Two upright hangers hold a steered drive unit under a round turntable, and each needs a gusset against sideways bending. Start from the corner where the hanger's inner face meets the turntable's underside. The hanger runs 134 mm down from there and is 49 mm wide and 15.9 mm thick; the turntable reaches about 91 mm inward from that face at the hanger's outer edge. A 166 mm motor lies beside the gusset, its surface 52 mm inside that outer edge. On one side of the truck's drive, the steering stop's lug, 40 mm wide and 9.5 mm thick, is welded under the turntable and butts against the gusset's outer face, from 6 to 46 mm inward. The wheel turns 182 mm below the turntable. When the tyre is pushed sideways with 4.5 kN under a 15 kN wheel load, each hanger's root takes about 1.3 kN m. With two per truck, 120 are made a year.

Without help the hanger fails: 1.3 kN m on a section 49 mm wide and 15.9 mm thick gives over 600 MPa. A gusset 85 mm long at the turntable makes an L with the hanger, and the stress at its free edge drops to about 45 MPa.

The moment acts fully at the root, so the gusset is widest there and slopes to 15 mm at the hanger's lower end. It runs the hanger's whole 134 mm and leaves no hard point halfway down. The 85 mm stay under the turntable, so the whole top edge can be welded. Where the stop's lug butts against one gusset, the bead runs on the motor's side only; the plate bears less than 20 MPa there.

It is cut from 12.7 mm S355 plate, the same steel as a welded frame of this kind wants. Flush with the hanger's outer edge, it leaves about 39 mm to the motor. The toe at the turntable is 15 mm high and the lower one 15 mm wide, so neither weld ends on a feather edge. The flat shape fits both sides.

The part in FreeCAD (millimetres):

```python
"""Hanger gusset, drawn flat. The origin is at the lower end of the hanger's inner face, 134 below the turntable; y runs up and -x inward."""

import FreeCAD as App
import Part
from FreeCAD import Vector

T13 = 12.7
TABLE_Z = 452
HANGER_Z = 318


def outline(corners):
    points = [Vector(x, y, 0) for x, y in corners]
    return Part.Face(Part.makePolygon(points + points[:1]))


high = TABLE_Z - HANGER_Z
profile = outline([(0, 0), (0, high), (-85, high), (-85, high - 15), (-15, 0)])
gusset = profile.extrude(Vector(0, 0, T13))

result = gusset
Part.show(result)
```
